Ring and little finger of a prosthetic hand aren't driven: each is a 2 mm spring wire inside a silicone finger, and this piece caps the wire's end so that it can't pierce the rubber or rattle in it. The rubber offers a seat 7.9 mm across with a round end, and grips the 4 mm of straight side next to that end; the wire runs straight along the seat's axis and should stop where the round end begins. Knocks bend the wire with up to 20 N before it springs back, sweat and splashes may get in, and with two in each hand we use 2,400 a year.

A hard cap could work its way through silicone, so this one is TPU, injection moulded over a core pin. It is a plain round body 8 mm across with a 4 mm dome, 11 mm long in all. In the 7.9 mm seat that gives a light squeeze, which stops the rattle.

The wire goes into a blind hole, 2.05 mm across and 7 mm deep, and is glued there. Its wall has an area of about 44 mm², so even a straight 20 N pull loads the glue with less than 0.5 MPa. The hole stops where the dome starts, so 4 mm of soft material always lies in front of the wire. The skirt widens by 0.15 mm on the radius toward its open end, which is the draft that lets it leave the mould.

The model, in build123d:

```python
"""Core tip."""

import math
from build123d import *

ORIGIN = Vector(0, 0)
CORE_TIP = (8, 7)
CORE_D = 2


def disc(centre, d):
    return Face(Wire.make_circle(d / 2, Plane(centre)))


def layer(sketch, span, mode=Mode.ADD):
    """Extrudes a sketch between two heights."""
    extrude(Pos(0, 0, min(span)) * sketch, amount=abs(span[1] - span[0]), dir=(0, 0, 1), mode=mode)


def holes(places, d, span, lead_in=0):
    """Round holes along Z from the first height to the second, with a chamfer at the mouth."""
    mouth, floor = span
    way = math.copysign(lead_in, floor - mouth)
    for place in places:
        layer(disc(place, d), span, Mode.SUBTRACT)
        if lead_in:
            add(Solid.make_cone(d / 2 + lead_in, d / 2, lead_in, Plane(place + Vector(0, 0, mouth), z_dir=(0, 0, way))), mode=Mode.SUBTRACT)


def pad_body(pad):
    d, skirt = pad
    with BuildPart() as body:
        with BuildSketch(Plane.XZ):
            with BuildLine():
                Polyline((d / 2, 0), (d / 2 + 0.15, -skirt), (0, -skirt), (0, d / 2))
                RadiusArc((0, d / 2), (d / 2, 0), d / 2)
            make_face()
        revolve(axis=Axis.Z)
    return body.part


with BuildPart() as tip:
    add(pad_body(CORE_TIP))
    holes([ORIGIN], CORE_D + 0.05, (-CORE_TIP[1], 0))

result = tip.part
```
